Four wheels on each tracked robot are chain-driven and need an axle that carries the wheel outboard of the hull. At 40 robots a year that makes 160.

Positions in mm outward from the robot's middle:
- Two ball bearings 25 x 52 x 15 at 95 to 110 and 143 to 158, with a loose spacer between. The outer one locates the axle.
- A lip seal for a 32 shaft at 159 to 165.
- Chain wheels, spacers and wheel hub, all bored 25, fill 176.4 to 305. They share one key, 8 x 7 x 125, and are clamped endwise from outside by an M10 screw and washer. The inner bearing is clamped the same way from inside.
- Loads: 2,600 N of shock at the wheel's middle, 280 out; chain pull up to 4,100 N at 204; 160 N m of torque.
- Mud and water outside the seal.

The worst section is in the outer bearing's seat. At the bearing's middle, 150.5 out, the wheel bends the shaft with 2,600 x 0.1295 = 337 N m and the chain with 4,100 x 0.0535 = 219 N m at right angles, 402 N m together. Over 1,534 mm³ that is about 262 MPa. Where the seat meets the collar it is still 240 MPa, and at the start of the keyway, with 290 N m over 1,250 mm³, about 232 MPa. All this alternates with each turn, and the last two places are notches. Structural steel would leave too little for fatigue, so I turn it from quenched and tempered 42CrMo4.

If the corners of the collar were sharp, a fatigue crack would start there. So the corner at the bearing has a radius of 0.8, which clears the bearing's own 1 mm corner. The corner at the chain wheels has 0.4, which ends 0.2 short of the keyway. The spacers have a 0.5 chamfer in the bore that clears it, and the chain wheels, which are bought, I order with the same.

A 32 mm collar from 158 to 176.4 does three jobs: the outer bearing stops against it, the seal runs on it, and the chain wheels are clamped against its other face.

The bearing seat is 25.01 mm for a light press, and the outboard part 24.98 mm so that wheels and hub slide on. Both ends stop 0.5 mm short of what they clamp, so the M10 screws pull on the parts, not on the shaft. One keyway from 177 to 302 serves the whole stack.

CAD program (OpenSCAD, mm):

```openscad
// Axle.

$fn = 96;

PITCH = 1.5;
SLIP = 0.02;
SHAFT_PRESS = 0.01;
HULL_Y = 165;
AXLE_D = 25;
COLLAR_D = 32;
SEAL_W = 7;
HOUSING_IN = 95;
COLLAR_IN = HULL_Y - SEAL_W;
SPROCKET_T = 7.2;
CHAIN_YS = [180, 204];
COLLAR_OUT = CHAIN_YS[0] - SPROCKET_T / 2;
HUB_OUT = 305;
KEY = [125, 8, 7];
KEY_Y = 239.5;
KEY_FLOOR = 8.5;

start = HOUSING_IN + 0.5;
end = HUB_OUT - 0.5;
edge = 1;
eps = 0.01;

function arc(centre, r, from, to, steps = 24) =
    [for (i = [0:steps]) let (a = from + (to - from) * i / steps) centre + r * [cos(a), sin(a)]];

// Blind threads, with the core hole two pitches deeper.
module tap(d, depth) {
    core = d - PITCH;
    deep = depth + 2 * PITCH;
    rotate_extrude()
        polygon([
            [0, -eps], [d / 2, -eps], [d / 2, depth],
            [core / 2, depth], [core / 2, deep], [0, deep + 0.3 * core]
        ]);
}

module slot(length, width) {
    hull()
        for (side = [-1, 1])
            translate([0, side * (length - width) / 2])
                circle(d = width);
}

// A stepped round along z. Both ends are chamfered.
module turned() {
    first = (AXLE_D + SHAFT_PRESS) / 2;
    last = (AXLE_D - SLIP) / 2;
    inner = 0.8;  // clears the bearing's own corner of 1
    outer = 0.4;  // ends short of the keyway; the bore that meets it is chamfered by 0.5
    rotate_extrude()
        polygon(concat(
            [[0, start], [first - edge, start], [first, start + edge]],
            arc([first + inner, COLLAR_IN - inner], inner, 180, 90),
            [[COLLAR_D / 2, COLLAR_IN], [COLLAR_D / 2, COLLAR_OUT]],
            arc([last + outer, COLLAR_OUT + outer], outer, 270, 180),
            [[last, end - edge], [last - edge, end], [0, end]]
        ));
}

difference() {
    turned();
    translate([KEY_FLOOR, 0, KEY_Y])
        rotate([90, 0, 90])
            linear_extrude(AXLE_D - KEY_FLOOR)
                slot(KEY[0], KEY[1]);
    translate([0, 0, end])
        mirror([0, 0, 1])
            tap(10, 20);
    translate([0, 0, start])
        tap(10, 20);
}
```
